A flat rear cover closes the wiring room of a motor that works in coolant spray, and this gasket seals the joint. Sizes are from the cover's centre.

- Cover: 114 mm square with 18 mm corner radii; round pilot 101.6 mm across; four pads 8 mm across at (±48, ±48) hold it 1 mm off the rim; M4 screws at (±46, ±46).
- Rim opposite: the opening reaches 54 mm at the sides, and in each corner metal begins at about x 42, y 42. Four pockets for screw heads, 11.5 mm wide at (±53, ±29), are open to the left and right; inside each, only a wall from x 45 to x 47.2 is left.
- The cover may be fitted in any of four positions.
- The gasket stays with the cover when that is taken off.
- IP64, no pressure; 5,000 a year.
- The motor's housing reaches 130 °C at its hottest.

The pads fix the gap at 1 mm, so the thickness alone sets the squeeze: 1.5 mm of soft closed-cell foam is squeezed by a third, whatever the screws' torque. Open cells would let coolant soak through at that squeeze. Foam and adhesive must both be of a grade rated for coolant and for 130 °C. It is cut from self-adhesive sheet on a steel-rule die and stuck to the cover.

Its hole is 102 mm, which slips over the pilot and centres it. The outside is 113 mm square, 0.5 mm inside the cover's edge. Beside the screw pockets the gasket covers the full 2.2 mm of the wall.

Each corner is notched from 43.7 mm outward. The gasket thus passes inside the pads and screws, and no screw hole needs a seal of its own. The price is a narrow contact there, about 1.9 mm at the least. All four sides are alike, so it seals in every position of the cover.

The model, in FreeCAD:

```python
"""Cover gasket."""

import FreeCAD as App
import Part
from FreeCAD import Vector

FRAME = 116
COVER_W = 114
COVER_R = 18
GASKET_T, GASKET_INSET, GASKET_BORE, GASKET_NOTCH_AT, GASKET_NOTCH_R = 1.5, 0.5, 102, 43.7, 2  # stuck to the cover, round its pilot


def rounded_plate(width, radius, x, y):
    """Square plate centred on x, y, with its upright edges rounded."""
    plate = Part.makeBox(width, width, GASKET_T, Vector(x - width / 2, y - width / 2, 0))
    upright = [e for e in plate.Edges if e.BoundBox.ZLength > GASKET_T / 2]
    return plate.makeFillet(radius, upright)


gasket = rounded_plate(COVER_W - 2 * GASKET_INSET, COVER_R, 0, 0)
gasket = gasket.cut(Part.makeCylinder(GASKET_BORE / 2, GASKET_T))
for x in (-FRAME / 2, FRAME / 2):
    for y in (-FRAME / 2, FRAME / 2):
        gasket = gasket.cut(rounded_plate(FRAME - 2 * GASKET_NOTCH_AT, GASKET_NOTCH_R, x, y))

result = gasket
Part.show(result)
```
